Needed: 150 a year of the top closure for a ceiling robot's cast base, measured from the robot's axis, with +y along the middle of the rear notch.

- It lies in a rebate 10 mm deep, on a gasket that is 2 mm thick when closed. The rebate is a circle of radius 421 mm less three notches, each 207 mm wide at the rim, 63 mm at the throat, and ending 194.5 mm from the axis.
- Base threads: 15 × M4, four per lobe on radius 411 mm (14° and 39° either side of its middle), one behind each notch at 184 mm.
- A connector plate sits on top, with M4 screws at (±123, ±63) and (0, ±63). What hangs under it fills 214 × 93 mm.
- A battery hatch has M4 screws at (±44, -170); its holder is 57 × 17 mm.
- Both are opened from above only.
- The closure and its own screws may not rise above the base's rim. It must be earthed. IP40.

This is a flat closure with many holes, so I laser cut it from 5052 sheet, tap it and paint it, with the earth contact masked.

The sheet is 5 mm thick. An M4 thread then has seven pitches, and the plate and hatch screw straight into the lid without nuts that nobody could reach from above. On the 2 mm gasket its top lies 3 mm below the rim, which hides button heads 2.2 mm high.

The outline stays 1 mm inside the rebate all round, so that casting and paint can vary. Fifteen 4.5 mm holes take the lid's own screws.

The large window is 228 × 108 mm and leaves at least 7 mm round the hanging parts. The battery window is 70 × 28 mm. Both have 8 mm corners. One more M4 thread, at (-170, 70), takes the earth lead.

The part in build123d (millimetres):

```python
"""Lid."""

from math import cos, radians, sin, sqrt, tan
from build123d import *

ARM_TURNS = (0, 120, 240)
CLEAR = {2: 2.4, 2.5: 2.9, 3: 3.4, 4: 4.5, 5: 5.5, 6: 6.6, 10: 11, 16: 17.5}
DRAFT = 1.5
SLOPE = tan(radians(DRAFT))


def polar(r, angle):
    return r * cos(radians(angle)), r * sin(radians(angle))


def thrice(points):
    """The points of the rear sector, repeated for all three arms."""
    return [tuple(Vector(p).rotate(Axis.Z, a))[:2] for a in ARM_TURNS for p in points]


def at(centre, points):
    return [(centre[0] + x, centre[1] + y) for x, y in points]


def corners(width, depth, x=0, y=0):
    return [(x + i * width / 2, y + j * depth / 2) for i, j in ((1, 1), (-1, 1), (-1, -1), (1, -1))]


BASE_H = 172
BASE_TOP_R = 426
MOUTH, THROAT, BAY_R, CHEEK_R, BAY_Y = 103, 31, 60, 40, 322  # half widths and radii of an arm's notch
THROAT_Y = BAY_Y - sqrt((BAY_R + CHEEK_R) ** 2 - (THROAT + CHEEK_R - MOUTH + BAY_R) ** 2)
LOBE = 30
RIM = 5
BOSS_R = 411
BOSS_ANGLES = (-39, -14, 14, 39)
THROAT_BOSS = 184
LID_HOLES = thrice([*(polar(BOSS_R, LOBE + a) for a in BOSS_ANGLES), (0, THROAT_BOSS)])
LID_EARTH_AT = (-170, 70)
LID_T, LID_GAP, SHEET_R = 5, 1, 8
PANEL_WINDOW = (228, 108)
PANEL_HOLES = [*corners(246, 126), (0, 63), (0, -63)]
HATCH_AT = (0, -170)
HATCH_WINDOW = (70, 28)
HATCH_HOLES = [(-44, 0), (44, 0)]
COVER_HOLES = [*PANEL_HOLES, *at(HATCH_AT, HATCH_HOLES)]


def half(points):
    """Half section for a revolve about Z, from corners (diameter, z); a third number chamfers that corner."""
    flat, outline = [Vector(p[0] / 2, p[1]) for p in points], []
    for i, point in enumerate(points):
        neighbours = (flat[i - 1], flat[(i + 1) % len(flat)])
        outline += [flat[i] + (n - flat[i]).normalized() * point[2] for n in neighbours] if len(point) > 2 else [flat[i]]
    with BuildSketch(Plane.XZ) as section:
        with BuildLine():
            Polyline(outline, close=True)
        make_face()
    return section.sketch


class Bore(BasePartObject):
    """A flat-bottomed hole below the current locations, with a lead-in if asked."""

    def __init__(self, d, depth, lead=0):
        mouth = [(d + 2 * lead, 0), (d, -lead)] if lead else [(d, 0)]
        super().__init__(Solid.revolve(half([(0, 0), *mouth, (d, -depth), (0, -depth)]).face(), 360, Axis.Z), mode=Mode.SUBTRACT)


def top(points, z=0):
    """Places on a face that looks up."""
    return [Pos(x, y, z) for x, y in points]


def notch(grow, z=0, open_side=False):
    """The funnel that an arm rises into, wider all round by grow. open_side leaves one flank only; the lid does not use it."""
    bay, cheek = Vector(MOUTH - BAY_R, BAY_Y), Vector(THROAT + CHEEK_R, THROAT_Y)
    mouth, turn, throat = Vector(MOUTH + grow, BAY_Y), bay + (cheek - bay).normalized() * (BAY_R + grow), Vector(THROAT + grow, THROAT_Y)
    with BuildSketch(Plane.XY.offset(z)) as plan:
        with BuildLine():
            RadiusArc(mouth, turn, BAY_R + grow)
            RadiusArc(turn, throat, grow - CHEEK_R)
            if open_side:
                Polyline(throat, (throat.X, -50), (-60, -50), (-60, 500), (mouth.X, 500), mouth)
            else:
                Line(mouth, (mouth.X, 500))
                mirror(about=Plane.YZ)
                Line((mouth.X, 500), (-mouth.X, 500))
                ThreePointArc(throat, (0, THROAT_Y - throat.X), (-throat.X, THROAT_Y))
        make_face()
    return plan.sketch


def top_outline(inset, corner, z=0):
    """The three-lobed top of the base, set in from its edge."""
    with BuildSketch(Plane.XY.offset(z)) as plan:
        Circle(BASE_TOP_R - inset)
        with PolarLocations(0, 3):
            add(notch(inset - BASE_H * SLOPE), mode=Mode.SUBTRACT)
        fillet([v for v in plan.vertices() if Vector(v).length > BASE_TOP_R - inset - 1], corner)
    return plan.sketch


def holed(outline, windows=(), holes=()):
    """A flat blank: an outline, less windows (size, centre) and round holes (diameter, centres)."""
    with BuildSketch() as blank:
        add(outline)
        for size, centre in windows:
            with Locations(centre):
                RectangleRounded(*size, SHEET_R, mode=Mode.SUBTRACT)
        for d, centres in holes:
            with Locations(centres):
                Circle(d / 2, mode=Mode.SUBTRACT)
    return blank.sketch


def lid_blank():
    return holed(top_outline(RIM + LID_GAP, SHEET_R), [(PANEL_WINDOW, (0, 0)), (HATCH_WINDOW, HATCH_AT)], [(CLEAR[4], LID_HOLES)])


with BuildPart() as lid:
    extrude(lid_blank(), amount=LID_T)
    with Locations(top([*COVER_HOLES, LID_EARTH_AT], LID_T)):
        Bore(4, LID_T)

result = lid.part
```
